Each cabinet door lock needs a core that a technician turns 90° with a flat blade, under 2 mm thick, to swing a cam behind the frame. Distances run back from the door's outer face, along the lock's axis.

- Housing: a 16 mm well from 5 in front of the face to 4 behind it, then a 12 mm bore to 21.8. The core goes in from the front.
- Cam: 4 thick, front face at 22, with an 8 mm square hole whose corners have 1.5 radius. Its M4 screw has a 12 mm washer and reaches 7 in from the cam's rear face.
- O-ring, 9.5 × 1.5: seals the bore to IP42, and its friction holds the core where it is left.

Allow 2 N m at the blade, an estimate still to be tested. Indoors, up to 40 °C. Six a panel, 720 a year.

Well, bore, seal and cam share one axis, so I turn the spindle from free-cutting brass, mill the square and the slot, and chrome plate it.

The 15.8 mm head seats in the well and ends 1 mm below the housing's rim. The shank is 11.85 mm. A groove with a 9.5 mm root leaves the 1.5 mm cord 1.25 mm, a squeeze of 17%, which seals and gives the friction.

The square is 7.8 mm wide and 3.8 mm long. It ends 0.2 mm inside the cam, so the washer clamps the cam against the shank's shoulder. That shoulder stands 0.2 mm behind the housing, which leaves the lock free to turn.

The M4 hole is 9 mm deep and stops 3.8 mm short of the O-ring groove. Taken as a tube of 7.8 and 4 mm, the square sees 16 × 2000 × 7.8 / (π × (7.8⁴ − 4⁴)) = 23 MPa. The blade's slot is 2 mm wide and 3 mm deep, at 45° to the square.

CAD program (CadQuery, mm):

```python
"""Lock spindle. z = 0 is the door's outer face and z points forward, so places behind the face are negative."""

import cadquery as cq

SHEET = 2
DOOR_Y = -20
LOCK_BORE = 12
LOCK_SQUARE = 8
LOCK_GRIP = SHEET - DOOR_Y  # from the door's face to the back of the frame
LOCK_HEAD_H, LOCK_WELL, KEY_SLOT, KEY_SLOT_DEPTH, KEY_SLOT_ANGLE = 5, 16, 2, 3, 45
LOCK_SEAT = -4
LOCK_TAP = 9
LOCK_SQUARE_R = 1.5
LOCK_RING_Z, LOCK_RING_GROOVE = -12, (9.5, 2)  # root and width
CAM_T = 4

end, top, (root, width) = 0.2 - LOCK_GRIP - CAM_T, LOCK_HEAD_H - 1, LOCK_RING_GROOVE

head = (
    cq.Workplane("XY", origin=(0, 0, LOCK_SEAT))
    .circle((LOCK_WELL - 0.2) / 2)
    .extrude(top - LOCK_SEAT)
    .faces(">Z")
    .edges()
    .chamfer(1)
)
shaft = (
    cq.Workplane("XY", origin=(0, 0, -LOCK_GRIP))
    .circle((LOCK_BORE - 0.15) / 2)
    .extrude(LOCK_GRIP + LOCK_SEAT)
)
groove = (
    cq.Workplane("XY", origin=(0, 0, LOCK_RING_Z - width / 2))
    .circle(LOCK_BORE / 2)
    .circle(root / 2)
    .extrude(width)
)
square = (
    cq.Workplane("XY", origin=(0, 0, end))
    .rect(LOCK_SQUARE - 0.2, LOCK_SQUARE - 0.2)
    .extrude(-LOCK_GRIP - end)
    .edges("|Z")
    .fillet(LOCK_SQUARE_R)
)
tap = cq.Workplane("XY", origin=(0, 0, end)).circle(4 / 2).extrude(LOCK_TAP)  # tapped M4
key_slot = (
    cq.Workplane("XY")
    .box(LOCK_WELL, KEY_SLOT, 2 * KEY_SLOT_DEPTH)
    .rotate((0, 0, 0), (0, 0, 1), KEY_SLOT_ANGLE)
    .translate((0, 0, top))
)

result = head.union(shaft).cut(groove).union(square).cut(tap).cut(key_slot)
```
